- The sliding bar that a hydraulic cylinder pushes out to press a foot against a kiln wall.
- Datum: the shoulder of the cylinder's rod when closed; x outward. Stroke 300 mm, used to 235 mm.
- Rod end: M20 thread, 30 mm long, through a 4 mm washer of 56 mm diameter.
- A plastic slider, bore 40 mm and 25 mm long, sits on this bar against the washer.
- Greased bronze bush, bore 50 mm, from x 492 to x 534. Its flange and wiper end at x 539.
- The foot is 54 mm across, has a 28 mm long M20 shank, and its tip stands 25 mm beyond the bar.
- Loads: 25.5 kN along the bar, and 14 kN across the foot's tip.
- Abrasive lime dust.
- 18 a year.

Bending decides the diameter. At 235 mm out, the foot's tip stands 266 mm beyond the bush, so 14 kN gives 3.7 kN·m. In a 50 mm bar that is 305 MPa. Quenched and tempered 42CrMo4 yields at about 650, so a solid bar holds with a factor of two.

It is a plain turned piece, chromed because dust would score bare steel in the bush. The shank is 49.92 mm, for 0.08 mm of play.

The length is 536 mm. With the washer's 4 mm, the bar then ends at x 540 when closed, and the foot stops 1 mm short of the wiper's flange. With a bar 2 mm shorter, the foot would hit it.

At the inner end a step of 40.08 mm, 25 mm long, takes the slider as a light press fit; the shoulder and the washer shut it in. Both ends have the same M20 thread, 34 mm deep, so rod and foot screw in fully.

The part in CadQuery (millimetres):

```python
"""Ram, drawn along z, which points outward like the brief's x. z = 0 is its inner end, on the washer: x 4 when the cylinder is closed."""

import cadquery as cq

PITCH = {3: 0.5, 4: 0.7, 5: 0.8, 6: 1, 8: 1.25, 10: 1.5, 12: 1.75, 16: 2, 20: 2.5}
LEAD_IN = 1
PRESS = 0.08
ROD_THREAD = 20
ROD_THREAD_L = 30
RAM_D = 50
RAM_PLAY = 0.08
RAM_L = 536
RAM_STEP_D = 40
SLIDER_L = 25


def turned(profile):
    """A round piece about z from its half section, (diameter, z) at each corner."""
    return (
        cq.Workplane("XZ")
        .polyline([(d / 2, z) for d, z in profile])
        .close()
        .revolve(360, (0, 0, 0), (0, 1, 0))
    )


core, full, deep = ROD_THREAD - PITCH[ROD_THREAD], ROD_THREAD_L + 4, ROD_THREAD_L + 12
shank, step_d = RAM_D - RAM_PLAY, RAM_STEP_D + PRESS

result = turned([(0, deep), (core, deep), (core, full), (ROD_THREAD, full), (ROD_THREAD, 0), (step_d - 2 * LEAD_IN, 0), (step_d, LEAD_IN), (step_d, SLIDER_L), (shank, SLIDER_L),
               (shank, RAM_L - LEAD_IN), (shank - 2 * LEAD_IN, RAM_L), (ROD_THREAD, RAM_L), (ROD_THREAD, RAM_L - full), (core, RAM_L - full), (core, RAM_L - deep), (0, RAM_L - deep)])
```
